This is the left wall of a floor-standing washbasin cabinet in a damp bathroom; we need 2,000 a year. It carries up to 600 N from the top and half of a 400 N shelf load.

Datum: inner face, front edge, lower edge. Sizes are mm back / mm up. The wall fills 470 / 674, and the top overhangs to 29 outboard.

- Floor panel below: 8 mm dowels at 40, 235 and 430 back, 4 x 45 screws at 105 and 365, all 9 outboard.
- Front rail: 8 mm dowels at 14 and 46 / 665.
- Rear rail: 8 mm dowels at 461 / 624 and 656.
- 6 mm back panel: 455 to 461 back, up to 593.
- Corner blocks: 4 mm screws at 117 and 395 / 665.
- Hinge plates: 3.5 mm screws at 55 / 66, 98, 558 and 590.
- Shelf pins, 5 mm: 58 and 418 / 311.

Nearly everything here is a hole position, so I want a flat, stable board that a router can machine from one face. I use 18 mm MDF of the moisture-resistant grade, as the plain one swells in damp air. It is painted, with the joint faces left bare for glue. The lower edge is bored separately in a jig.

At 18 mm the floor's dowels come in the middle of the edge. They get holes 22 deep. Dowel holes in the face are 11.5 deep, which leaves 6.5 of board behind them.

The back panel gets a groove 6.4 wide and 7 deep, stopped just above the panel's top. That leaves 11 mm of board.

Weight is no problem: 600 N over 18 x 470 mm is 0.07 MPa. The shelf pins press harder. Each takes about 100 N in a hole 5 wide and 10 deep, where 9 of the pin bears, or 2.2 MPa on average.

All screws get pilot holes so that the board doesn't split. The edges of both faces are rounded by 1 mm to hold paint.

CAD program (OpenSCAD, mm):

```openscad
// Left side. The origin is in the middle of the lower edge: the inner face is at x = 9 and the front edge at y = -235.

$fn = 96;
EPS = 0.01;

BOARD = 18;
SKIN = 6;
EASE = 1;  // radius of the rounded edges
GROOVE_W = SKIN + 0.4;
GROOVE_DEEP = 7;
DOWEL_D = 8;
DOWEL_IN_FACE = 11;
DOWEL_IN_EDGE = 19;
DRILL_POINT = 3;
SHORT = [3.5, 13];
MEDIUM = [4, 30];
LONG = [4, 45];
PILOT_SHORT = 2.5;
PILOT_MEDIUM = 2.8;
PILOT_LONG = 2.8;
SHEET = 1.5;  // steel of the fittings
SYSTEM = 37;  // their standard row of holes behind an edge
DEPTH = 470;
HEIGHT = 846;
SETBACK = 21;  // how far the cabinet's divider, which holds the shelf's other end, stands behind this wall's front edge
LEG_H = 150;
GLIDE_H = 4;
UNDERSIDE = GLIDE_H + LEG_H;
DECK = UNDERSIDE + BOARD;
FRONT = -DEPTH / 2;
REAR = DEPTH / 2;
EDGE = FRONT + SETBACK;  // the divider's front edge
SIDE_DOWEL_YS = [-195, 0, 195];
BOTTOM_SCREW_YS = [-130, 130];
RAIL_W = 60;
REAR_RAIL_H = 80;
RAIL_DOWELS = 32;
REAR_DOWEL_DROPS = [18, 50];
BACK_Y = REAR - 15;
BACK_TOP = HEIGHT - REAR_RAIL_H - 1;  // the rear rail has room to swell
GROOVE_Y = BACK_Y + SKIN / 2;
SIDE_GROOVE = BACK_TOP - DECK;
BLOCK = 70;
BLOCK_EAR = 26;
SHELF_Z = 484;
PIN_D = 5;  // standard 5 mm shelf supports
PIN_DEEP = 10;
PIN_FLAT = 1;
GAP = 2;
FRONT_H = 216;
PITCH = FRONT_H + GAP;
DOOR_H = 3 * PITCH - GAP;
HINGE_END = 80;
PLATE_PITCH = 32;
PLATE_Y = FRONT + SYSTEM + BOARD;

function pair(middle, spacing) = [middle - spacing / 2, middle + spacing / 2];

SIDE_H = HEIGHT - DECK;
RAIL_Z = SIDE_H - BOARD / 2;
HINGES = [HINGE_END, DOOR_H - HINGE_END];

// Places on the inner face, as [y, z]
RAIL_DOWEL_POINTS = [
    for (y = pair(FRONT + RAIL_W / 2, RAIL_DOWELS)) [y, RAIL_Z],
    for (drop = REAR_DOWEL_DROPS) [REAR - BOARD / 2, SIDE_H - drop]
];
BLOCK_SCREWS = [
    [FRONT + RAIL_W + BLOCK - BLOCK_EAR / 2, RAIL_Z],
    [REAR - BOARD - BLOCK + BLOCK_EAR / 2, RAIL_Z]
];
PLATE_SCREWS = [for (hinge = HINGES) for (z = pair(GAP + hinge, PLATE_PITCH)) [PLATE_Y, z]];
PINS = [for (y = [EDGE + SYSTEM, BACK_Y - SYSTEM]) [y, SHELF_Z - PIN_FLAT - DECK]];

module eased_rect(size) {
    offset(r = EASE) offset(delta = -EASE) square(size, center = true);
}

// The edges around both faces are rounded, the four corners between them stay sharp
module board() {
    translate([0, 0, SIDE_H / 2])
        intersection() {
            linear_extrude(height = SIDE_H + 2, center = true)
                eased_rect([BOARD, DEPTH]);
            rotate([90, 0, 0])
                linear_extrude(height = DEPTH + 2, center = true)
                    eased_rect([BOARD, SIDE_H]);
        }
}

module inner_face_holes(points, d, depth) {
    for (p = points)
        translate([BOARD / 2 - depth, p[0], p[1]])
            rotate([0, 90, 0])
                cylinder(d = d, h = depth + EPS);
}

module lower_end_holes(ys, d, depth) {
    for (y = ys)
        translate([0, y, -EPS])
            cylinder(d = d, h = depth + EPS);
}

difference() {
    board();

    // Groove for the back
    hull()
        inner_face_holes([[GROOVE_Y, -EPS], [GROOVE_Y, SIDE_GROOVE]], GROOVE_W, GROOVE_DEEP);

    // Dowels and screws from the bottom
    lower_end_holes(SIDE_DOWEL_YS, DOWEL_D, DOWEL_IN_EDGE + DRILL_POINT);
    lower_end_holes(BOTTOM_SCREW_YS, PILOT_LONG, LONG[1] - BOARD);

    // Holes in the inner face; the screws first pass through the blocks and the hinge plates
    inner_face_holes(RAIL_DOWEL_POINTS, DOWEL_D, DOWEL_IN_FACE + 0.5);
    inner_face_holes(BLOCK_SCREWS, PILOT_MEDIUM, MEDIUM[1] - BOARD);
    inner_face_holes(PLATE_SCREWS, PILOT_SHORT, SHORT[1] - SHEET);
    inner_face_holes(PINS, PIN_D, PIN_DEEP);
}
```
